- Keeps rain out where the rear edge of a removable hatch crosses a fixed frame.
- Datum: the frame's front face, and z up from the body's widest line.
- The hatch's inner surface lies 1.1 mm inside the body's outer surface, and the frame's edge 1.25 mm inside it.
- Body at this place: 356 mm wide at z = 0, about 329 mm at z 64, with its crown at z 140.
- The hatch slides 16 mm aft into place, and is then held by a screw on each side at z 56.
- Each side screw goes into a lug on the frame's front face, which fills about z 50 to 60.5 just under the hatch.
- The hatch's lower edge lies at z 42, on a foam gasket of its own that reaches up to z 43 inside it.
- Light rain, up to 40 °C.
- 60 a year, plus spares.

The hatch has to close by hand and still seal, so I use soft closed-cell foam, which takes up no water. The gasket is an arch cut by laser from 3 mm sheet, with no tool to pay for. It is bonded to the frame's front face. The band is 3 mm wide and starts 0.2 mm inside the body's outer surface, so it stands about 1 mm past the frame's edge. The hatch presses it from 3 mm to 2.1 mm at the frame.

The hatch's edge runs down to z 42. Legs that stopped clear of the lugs, at z 64, would leave 22 mm on each side with no foam, and the lug fills only about 10 mm of that. So the legs run down to z 59, and press on the lugs by about 1 mm. Below each lug, a plain strip of the same foam, 3 mm wide and 9 mm long, is squeezed into the 7 to 8 mm between the lug and the gasket under the hatch's lower edge. Both strips are cut by knife from the sheet's waste, and bonded to the frame in line with the legs. At the lugs themselves there is no foam: there the hatch is screwed down on the lug.

The foam also needs a lead-in. The hatch comes from the front, and its square edge would meet 0.9 mm of square-cut foam head on, which it could push back over the frame or tear. So once bonded, the foam's outer edge is sanded to a slope that falls 1.5 mm from the frame to the foam's front. The front then lies 0.6 mm inside the hatch's inner surface, which is enough for an edge sanded by hand. The hatch passes over it, rides up on the slope, and presses the foam to 2.1 mm at the frame.

The model, in FreeCAD:

```python
"""Arch gasket."""

import math
import FreeCAD as App
import Part
from FreeCAD import Vector

HULL = [
    (-960, 49, 4, 0, -6, 3.6, 3.6, 0.3, 0.03), (-900, 74, 23, 0, -44, 3.6, 3.6, 0.3, 0.03),
    (-815, 100, 50, 0, -84, 3.3, 3.6, 0.3, 0.03), (-680, 130, 94, 0, -120, 2.9, 4, 0.24, 0.03),
    (-530, 152, 125, 0, -140, 2.7, 4.5, 0.2, 0.03), (-380, 165, 139, 0, -149, 2.7, 4.5, 0.2, 0.03),
    (-200, 174, 142, 0, -155, 2.7, 4.5, 0.2, 0.03), (0, 178, 140, 0, -160, 2.8, 4.5, 0.2, 0.03),
    (120, 177, 139, 0, -164, 2.9, 4.5, 0.2, 0.03), (260, 172, 133, -14, -168, 3, 4.5, 0.2, 0.03),
    (400, 162, 116, -31, -172, 3, 4.3, 0.2, 0.03), (600, 138, 70, -54, -172, 3, 3.8, 0.18, 0.03),
    (800, 101, 6, -78, -167, 2.7, 2.9, 0.1, 0.02), (920, 68, -27, -95, -163, 2, 2, 0, 0),
    (960, 64, -31, -95, -159, 2, 2, 0, 0), (1120, 61, -34, -95, -156, 2, 2, 0, 0),
]
HULL_STEP = 40
FOAM_T = 3
HATCH_SIDE = (-12, 56)
MAIN_T = 4
LEAD_IN = 1.5  # the outer edge falls so much toward the front, where the hatch comes from


def sin(angle):
    return math.sin(math.radians(angle))


def cos(angle):
    return math.cos(math.radians(angle))


def between(rows, x):
    """The row at x, on curves that pass through the given rows and never overshoot them."""
    rates = [[(v - u) / (b[0] - a[0]) for u, v in zip(a, b)] for a, b in zip(rows, rows[1:])]
    slopes = [rates[0], *([2 * p * q / (p + q) if p * q > 0 else 0 for p, q in zip(a, b)] for a, b in zip(rates, rates[1:])), rates[-1]]
    k = max(i for i, row in enumerate(rows[:-1]) if row[0] <= x)
    h = rows[k + 1][0] - rows[k][0]
    t = (x - rows[k][0]) / h
    return [(1 + 2 * t) * (1 - t) ** 2 * a + t * (1 - t) ** 2 * h * p + t * t * (3 - 2 * t) * b + t * t * (t - 1) * h * q
            for a, b, p, q in zip(rows[k], rows[k + 1], slopes[k], slopes[k + 1])]


def evenly(fine, count):
    """Points at even steps along a finely divided curve."""
    run = [0]
    for a, b in zip(fine, fine[1:]):
        run.append(run[-1] + (b - a).Length)
    points = [fine[0]]
    for k in range(1, count):
        s = run[-1] * k / count
        i = max(j for j, r in enumerate(run) if r <= s)
        points.append(fine[i] + (fine[i + 1] - fine[i]) * ((s - run[i]) / (run[i + 1] - run[i])))
    return points + [fine[-1]]


def quadrant(power, steps=120):
    """A quarter of a full ellipse, from (1, 0) to (0, 1)."""
    return [(abs(cos(90 * k / steps)) ** (2 / power) * (k < steps), sin(90 * k / steps) ** (2 / power)) for k in range(steps + 1)]


def curve(points, start, end):
    """A cubic spline with a knot at each point; its speed at both ends is the length of the chord there."""
    last = len(points) - 1
    shares = [0]
    slopes = [start * ((points[1] - points[0]).Length / start.Length)]
    for a, b in zip(points, points[2:]):
        shares.append(1 / (4 - shares[-1]))
        slopes.append(((b - a) * 3 - slopes[-1]) * shares[-1])
    slopes.append(end * ((points[-1] - points[-2]).Length / end.Length))
    for i in range(last - 1, 0, -1):
        slopes[i] = slopes[i] - slopes[i + 1] * shares[i]

    poles = [points[0], points[0] + slopes[0] * (1 / 3)]
    for i in range(1, last):
        poles.append(points[i] * 2 - points[i + 1] + (slopes[i] * 2 + slopes[i + 1]) * (1 / 3))
    poles += [points[-1] - slopes[-1] * (1 / 3), points[-1]]

    spline = Part.BSplineCurve()
    spline.buildFromPolesMultsKnots(poles, [4] + [1] * (last - 1) + [4], [float(k) for k in range(last + 1)], False, 3)
    return spline.toShape()


def inset(points, beyond, ways, square_to, wall):
    """Points of a section, moved inward in their plane so far that the wall is even. beyond: the same points a step further on."""
    out = []
    for p, q, way in zip(points, beyond, ways):
        flat = way.cross(square_to)
        flat.normalize()
        normal = way.cross(q - p)
        normal.normalize()
        out.append(p + flat * (wall / abs(flat.dot(normal))))
    return out


def cut_of(solid, y):
    """The section of a solid at y, laid flat on XY."""
    flat = solid.translated(Vector(0, -y, 0)).rotated(Vector(0, 0, 0), Vector(1, 0, 0), -90)
    return flat.common(Part.makePlane(5000, 5000, Vector(-2500, -2500, 0))).Faces[0]


def hull_quarter(y, up):
    """Points from the chine to the centre line, and the curve's direction at both ends."""
    _, half, top, chine, bottom, n_up, n_low, lean, keel = between(HULL, y)
    high, power, sign = (top - chine, n_up, 1) if up else (chine - bottom, n_low, -1)
    if up:
        lean, keel = min(lean, 0.1), keel * min(max((y - 380) / 120, 0), 1)
    fine = []
    for c, s in quadrant(power):
        x = (half - lean * high * s) * c
        fine.append(Vector(x, y, chine + sign * (high - keel * x) * s))
    return evenly(fine, 8), Vector(-lean, 0, sign), Vector(-1, 0, sign * keel)


def hull(wall):
    """The whole body, as far as it lies that far inside its skin."""
    wires = []
    for y in range(HULL[0][0], HULL[-1][0] + 1, HULL_STEP):
        arcs = []
        for up in (True, False):
            points, start, end = hull_quarter(y, up)
            sign = 1 if up else -1
            ways = [Vector(0, 0, 1), *((b - a) * sign for a, b in zip(points, points[2:])), Vector(-sign, 0, 0)]
            points = inset(points, hull_quarter(y + 1, up)[0], ways, Vector(0, 1, 0), wall)
            if up:
                chine = points[0]
            else:
                points[0] = chine
            arcs.append(curve(points, start, end))
        wires.append(Part.Wire(arcs + [a.mirror(Vector(0, 0, 0), Vector(1, 0, 0)) for a in arcs]))
    return Part.makeLoft(wires, True, False, False, 8)


def make_arch_gasket():
    """It lies on the main frame's front, under the hatch's rear edge.

    Drawn flat: Y is the height z above the body's widest line, and Z runs forward from the frame's front face.
    It is drawn unsqueezed, with the slope that is sanded once it is bonded. The strips below the lugs are cut by knife at fitting.
    """
    at = -(MAIN_T / 2 + FOAM_T / 2)
    slope = Part.makeLoft([cut_of(hull(0.2 + fall), at).OuterWire.translated(Vector(0, 0, z))
                           for z, fall in ((0, 0), (FOAM_T, LEAD_IN))], True, True)
    window = cut_of(hull(0.2 + FOAM_T), at).extrude(Vector(0, 0, FOAM_T))
    trim = Part.makeBox(400, 200 + HATCH_SIDE[1] + 3, FOAM_T, Vector(-200, -200, 0))
    return slope.cut(window).cut(trim)


result = make_arch_gasket()
Part.show(result)
```
